Carries both jaws of a pneumatic gripper and closes its cylinder. Datum: middle of the cylinder joint; X travel, Z up, mm.

- Cylinder above, 64 × 35: M5 screws at (−20.5, −10), (20.5, 10), 3 mm dowels at (20.5, −10), (−20.5, 13). Chamber mouth 39 × 24 oval, turned −6°, and an air way at (−20.3, 5.5); 8 bar.
- Rod, 7.97, slides on Z; side load on its bearing up to 970 N.
- Jaw pack: Y ±10.5, Z −9.7 to −28.9, travels ±5 in X. Crossed 2.5 mm rollers at Y ±11, Z −13.7 and −23.7.
- Roller cage between the jaws: tongues 2.7 × 0.8 at X ±17.6, up to Z −6.8.
- Machine plate at the rear: M5 with 8 mm sleeves at X ±26, Z −5.
- Front: label 24 × 9.6; bracket, M3 at X ±15, Z −7.2.
- Each jaw: 250 N along Z; 3.5, 23 and 9 N m about X, Y, Z.
- 5 to 90 °C, greased. Weight counts.
- 1,500 a year.

Crossed rollers need hard raceways, and separate rails would add pieces and ground seats. So the housing is 16MnCr5, milled from bar with the raceways broached straight into its walls. Only the walls are carburised, then ground. The floor stays soft for its threads.

The channel is 23 mm wide, which leaves 1 mm beside each jaw for the roller cage. It runs through from end to end, so broach and wheel pass freely. Countersinks at the raceways' ends lead the rollers in.

The floor is 9.3 mm thick. It holds a 10 mm seat for a 5 mm long rod bush (970 / (8 × 5) = 24 MPa) and a seal groove above it. A 0.75 mm deep groove in the joint face takes one O-ring round both chamber and air way.

Four pockets per side, 2 mm deep, save weight. They leave 2.5 mm of steel behind the raceways' roots, with 4.5 mm ribs between them.

CAD program (FreeCAD, mm):

```python
"""Guide housing. Origin in the middle of the joint face."""

import math
import FreeCAD as App
import Part
from FreeCAD import Vector

LENGTH, WIDTH = 64, 35
HOUSING_H = 28.5
CORNER = 1  # chamfer of the upright corners
EDGE = 0.3  # chamfer of the other edges and of the holes' mouths
M3, M5 = 3, 5
TAP_DRILL = {M3: 2.5, M5: 4.2}
SINK = 0.1  # a thread's mouth is countersunk this far past its major diameter
DRILL_POINT = 118
MOUNT_X = 26
SLEEVE_D, SLEEVE_DEEP = 8, 3  # H7 seat of an 8 mm centring sleeve
MOUNT_THREAD = 11
MOUNTS = [(-MOUNT_X, 0), (MOUNT_X, 0)]
SCREW_X, SCREW_Y = 20.5, 10
SCREWS = [(-SCREW_X, -SCREW_Y), (SCREW_X, SCREW_Y)]
SCREW_THREAD = 7
SCREW_DRILL = 8.4
DOWEL_Y = 13
DOWELS = [(SCREW_X, -SCREW_Y), (-SCREW_X, DOWEL_Y)]  # offset, so that the block goes on one way only
DOWEL_PILOT, DOWEL_REAM, DOWEL_DRILL = 2.8, 4.5, 5.2
DOWEL_TIGHT = 2.98
BORE_L = 38
BORE_W = 23
BORE_SKEW = -6
MOUTH_OUT = 0.5
BORE_ENDS = [(way * (BORE_L - BORE_W) / 2 * math.cos(math.radians(BORE_SKEW)), way * (BORE_L - BORE_W) / 2 * math.sin(math.radians(BORE_SKEW))) for way in (-1, 1)]
OPEN_DIRECT = (-20.3, 5.5)
JOINT_GROOVE_W = 1.5
JOINT_GROOVE_DEEP = 0.75
JOINT_LOOP_R = 3  # the joint seal's loop round the riser
JOINT_SEAL_R = BORE_W / 2 + MOUTH_OUT + JOINT_GROOVE_W / 2
JOINT_SEAL = [(*BORE_ENDS[0], JOINT_SEAL_R), (*BORE_ENDS[1], JOINT_SEAL_R), (*BORE_ENDS[0], JOINT_SEAL_R), (*OPEN_DIRECT, JOINT_LOOP_R)]
CHANNEL_W, CHANNEL_DEEP, CHANNEL_LEAD = 23, 19.2, 0.5
CHANNEL_CORNER, CHANNEL_EDGE = 1, 0.7  # chamfers at its floor and at its open side
FLOOR = HOUSING_H - CHANNEL_DEEP
FOOT_CHAMFER = 2
POCKET_W, POCKET_H, POCKET_DEEP, POCKET_R, POCKET_FLOOR_R = 11, 15.7, 2, 3.2, 1
POCKET_PITCH, POCKET_COUNT = 15.5, 4
POCKET_XS = [(k - (POCKET_COUNT - 1) / 2) * POCKET_PITCH for k in range(POCKET_COUNT)]
SIDE_MOUNT_Z = -5
BRACKET_X, BRACKET_Z = 15, -7.2  # M3 holes for the bracket of inductive switches
BRACKET_THREAD, BRACKET_DRILL = 4.5, 5.5
LABEL_L = 24
LABEL_W = 9.6
LABEL_Z = -6.6
LABEL_GAP, LABEL_DEEP = 0.2, 0.4
ROD_PASS = 8.2
ROD_GROOVE_D = 11
ROD_GROOVE_W = 2.2
ROD_GROOVE_Z = -2.1
BUSH_D = 10
BUSH_SEAT_DEEP = 5.2  # H7, from the channel
TONGUE_HOLE, TONGUE_DEEP = 3, 3  # these two holes keep the inner cage from creeping
GUIDE_Z = -18.7  # the middle between the two rows, from the joint
ROW = 5
OUTER_D = 2.5
GAP = 1  # between jaw and wall, and between the jaws
RELIEF_ANGLE, RELIEF_PAST = 60, 0.2  # a raceway's root is relieved by a sharper vee
RELIEF_SLOPE = math.tan(math.radians(RELIEF_ANGLE / 2))
RACE_LEAD_D = 3.2  # countersink at the ends of the outer raceways, where the rollers are fed in
OUTER_Y = (CHANNEL_W - GAP) / 2
HOUSING_RACES = [(side * OUTER_Y, GUIDE_Z + row, OUTER_D) for side in (-1, 1) for row in (-ROW, ROW)]  # y, z and the roller
INNER_X = 17.6


def prism(points, along):
    """The closed polygon through points, extruded along a vector."""
    return Part.Face(Part.makePolygon(points + points[:1])).extrude(along)


def bar(section):
    """A bar over the whole length, with a section of (y, z) points."""
    return prism([Vector(-LENGTH / 2, y, z) for y, z in section], Vector(LENGTH, 0, 0))


def diamond(u, v, half_u, half_v):
    return [(u + half_u, v), (u, v + half_v), (u - half_u, v), (u, v - half_v)]


def chamfered_rectangle(length, width, c):
    """The corners of a rectangle round the origin, with chamfers c."""
    a, b = length / 2, width / 2
    return [(a, c - b), (a, b - c), (a - c, b), (c - a, b), (-a, b - c), (-a, c - b), (c - a, -b), (a - c, -b)]


def rounded_rectangle(length, height, r, y):
    """A wire round the Y axis, upright at y."""
    arcs = []
    for k, (sx, sz) in enumerate([(1, 1), (-1, 1), (-1, -1), (1, -1)]):
        x, z = sx * (length / 2 - r), sz * (height / 2 - r)
        angles = [math.radians(90 * k + turn) for turn in (0, 45, 90)]
        arcs.append([Vector(x + r * math.cos(a), y, z + r * math.sin(a)) for a in angles])
    edges = []
    for arc, onward in zip(arcs, arcs[1:] + arcs[:1]):
        edges += [Part.Arc(*arc).toShape(), Part.LineSegment(arc[2], onward[0]).toShape()]
    return Part.Wire(edges)


def point_length(d):
    return d / 2 / math.tan(math.radians(DRILL_POINT / 2))


def bored(steps, mouth, pointed=True):
    """A hole's room, down from z = 0: steps of (diameter, depth), a chamfered mouth and the drill's point."""
    (first, _), (last, deepest) = steps[0], steps[-1]
    outline, top = [(0, 0), (first / 2 + mouth, 0)], mouth
    for d, deep in steps:
        outline += [(d / 2, -top), (d / 2, -deep)]
        top = deep
    outline.append((0, -deepest - pointed * point_length(last)))
    wire = Part.makePolygon([Vector(x, 0, z) for x, z in outline + outline[:1]])
    return Part.Face(wire).revolve(Vector(0, 0, 0), Vector(0, 0, 1), 360)


def holes(body, places, way, steps, mouth, pointed=True):
    """Cuts that hole at each place, into the face that looks along way."""
    room = bored(steps, mouth, pointed)
    turn = App.Rotation(Vector(0, 0, 1), way)
    return body.cut([room.transformed(App.Placement(Vector(*place), turn).toMatrix()) for place in places])


def tangents(circles):
    """The straight runs of a loop that goes anticlockwise round circles (x, y, r): from and to of each."""
    runs = []
    for (x0, y0, r0), (x1, y1, r1) in zip(circles, circles[1:] + circles[:1]):
        angle = math.atan2(y1 - y0, x1 - x0) - math.acos((r0 - r1) / math.hypot(x1 - x0, y1 - y0))
        runs.append((Vector(x0 + r0 * math.cos(angle), y0 + r0 * math.sin(angle), 0), Vector(x1 + r1 * math.cos(angle), y1 + r1 * math.sin(angle), 0)))
    return runs


def joint_seal_line(grow=0.0):
    """The joint seal's line, round the bore and the riser."""
    circles = [(x, y, r + grow) for x, y, r in JOINT_SEAL]
    runs = tangents(circles)
    edges = []
    for (start, end), (onward, _), (x, y, r) in zip(runs, runs[1:] + runs[:1], circles[1:] + circles[:1]):
        first = math.atan2(end.y - y, end.x - x)
        sweep = (math.atan2(onward.y - y, onward.x - x) - first) % (2 * math.pi)
        middle = Vector(x + r * math.cos(first + sweep / 2), y + r * math.sin(first + sweep / 2), 0)
        edges += [Part.LineSegment(start, end).toShape(), Part.Arc(end, middle, onward).toShape()]
    return Part.Wire(edges)


def vee(d):
    """From a roller's centre to the root of its 90 degree raceway."""
    return d / math.sqrt(2)


def raceways(body, rows, half_length):
    """Cuts the raceway, with its root relief and its lead-ins, of each row of rollers."""
    cuts = []
    for y, z, d in rows:
        root = vee(d) + RELIEF_PAST
        cuts.append(bar(diamond(y, z, vee(d), vee(d))))
        cuts.append(bar(diamond(y, z, root, root * RELIEF_SLOPE)))
        for way in (-1, 1):
            cuts.append(Part.makeCone(RACE_LEAD_D / 2, GAP / 2, (RACE_LEAD_D - GAP) / 2, Vector(way * half_length, y, z), Vector(-way, 0, 0)))
    return body.cut(cuts)


up, down, front, rear = Vector(0, 0, 1), Vector(0, 0, -1), Vector(0, -1, 0), Vector(0, 1, 0)
pocket = Part.Face(rounded_rectangle(POCKET_W, 2 * POCKET_H, POCKET_R, 0)).extrude(Vector(0, POCKET_DEEP, 0))
pocket = pocket.makeFillet(POCKET_FLOOR_R, [e for e in pocket.Edges if e.CenterOfMass.y > POCKET_DEEP - 0.01])
pocket_mouth = Part.makeLoft([
    rounded_rectangle(POCKET_W + 2 * EDGE, 2 * (POCKET_H + EDGE), POCKET_R + EDGE, 0),
    rounded_rectangle(POCKET_W, 2 * POCKET_H, POCKET_R, EDGE),
], True, True)
pocket = pocket.fuse(pocket_mouth).removeSplitter()

housing = prism([Vector(x, y, 0) for x, y in chamfered_rectangle(LENGTH, WIDTH, CORNER)], Vector(0, 0, -HOUSING_H))
housing = housing.makeChamfer(EDGE, [e for e in housing.Edges if e.CenterOfMass.z > -0.01 or e.CenterOfMass.z < -HOUSING_H + 0.01])
channel = [bar([(y, z - HOUSING_H) for y, z in chamfered_rectangle(CHANNEL_W, 2 * CHANNEL_DEEP, CHANNEL_CORNER)])]
for side in (-1, 1):
    channel.append(bar(diamond(side * WIDTH / 2, -HOUSING_H, FOOT_CHAMFER, FOOT_CHAMFER)))
    channel.append(bar(diamond(side * CHANNEL_W / 2, -HOUSING_H, CHANNEL_EDGE, CHANNEL_EDGE)))
housing = housing.cut(channel)
leads = []
for end in (-1, 1):
    for side in (-1, 1):
        corners = diamond(end * LENGTH / 2, side * CHANNEL_W / 2, CHANNEL_LEAD, CHANNEL_LEAD)
        leads.append(prism([Vector(x, y, -HOUSING_H) for x, y in corners], Vector(0, 0, CHANNEL_DEEP - CHANNEL_CORNER)))
housing = housing.cut(leads)
housing = raceways(housing, HOUSING_RACES, LENGTH / 2)

# lightening pockets between the ribs
housing = housing.cut([
    pocket.rotated(Vector(0, 0, 0), Vector(0, 0, 1), 90 + side * 90).translated(Vector(x, side * WIDTH / 2, -HOUSING_H))
    for side in (-1, 1) for x in POCKET_XS
])

# label recess and bracket threads
label_r = LABEL_W / 2 + LABEL_GAP
label_x = LABEL_L / 2 + LABEL_GAP - label_r
label_y = -WIDTH / 2
right_low, right_high = Vector(label_x, label_y, LABEL_Z - label_r), Vector(label_x, label_y, LABEL_Z + label_r)
left_low, left_high = Vector(-label_x, label_y, LABEL_Z - label_r), Vector(-label_x, label_y, LABEL_Z + label_r)
label = Part.Wire([
    Part.LineSegment(left_low, right_low).toShape(),
    Part.Arc(right_low, Vector(label_x + label_r, label_y, LABEL_Z), right_high).toShape(),
    Part.LineSegment(right_high, left_high).toShape(),
    Part.Arc(left_high, Vector(-label_x - label_r, label_y, LABEL_Z), left_low).toShape(),
])
housing = housing.cut(Part.Face(label).extrude(Vector(0, LABEL_DEEP, 0)))
housing = holes(housing, [(side * BRACKET_X, -WIDTH / 2, BRACKET_Z) for side in (-1, 1)], front, [(M3, BRACKET_THREAD), (TAP_DRILL[M3], BRACKET_DRILL)], SINK)

# side mounting: M4 screws pass through from the front; sleeve seats and M5 threads at the rear
housing = holes(housing, [(x, -WIDTH / 2, SIDE_MOUNT_Z) for x, _ in MOUNTS], front, [(TAP_DRILL[M5], WIDTH)], (M5 - TAP_DRILL[M5]) / 2 + SINK)
housing = holes(housing, [(x, WIDTH / 2, SIDE_MOUNT_Z) for x, _ in MOUNTS], rear, [(SLEEVE_D, SLEEVE_DEEP), (M5, MOUNT_THREAD)], EDGE, pointed=False)

# joint face: screws, dowels and the seal's groove
housing = holes(housing, [(x, y, 0) for x, y in SCREWS], up, [(M5, SCREW_THREAD), (TAP_DRILL[M5], SCREW_DRILL)], SINK, pointed=False)
housing = holes(housing, [(x, y, 0) for x, y in DOWELS], up, [(DOWEL_TIGHT, DOWEL_REAM), (DOWEL_PILOT, DOWEL_DRILL)], EDGE)
groove_outer, groove_inner = [
    Part.Face(joint_seal_line(grow)).extrude(Vector(0, 0, -JOINT_GROOVE_DEEP))
    for grow in (JOINT_GROOVE_W / 2, -JOINT_GROOVE_W / 2)
]
housing = housing.cut(groove_outer.cut(groove_inner))

# floor: the rod's hole, its bush seat and seal groove, and the holes of the inner cage
housing = holes(housing, [(0, 0, 0)], up, [(ROD_PASS, FLOOR)], EDGE, pointed=False)
housing = holes(housing, [(0, 0, -FLOOR)], down, [(BUSH_D, BUSH_SEAT_DEEP)], EDGE, pointed=False)
housing = housing.cut(Part.makeCylinder(ROD_GROOVE_D / 2, ROD_GROOVE_W, Vector(0, 0, ROD_GROOVE_Z - ROD_GROOVE_W / 2)))
housing = holes(housing, [(side * INNER_X, 0, -FLOOR) for side in (-1, 1)], down, [(TONGUE_HOLE, TONGUE_DEEP)], EDGE)

result = housing.removeSplitter()
Part.show(result)
```
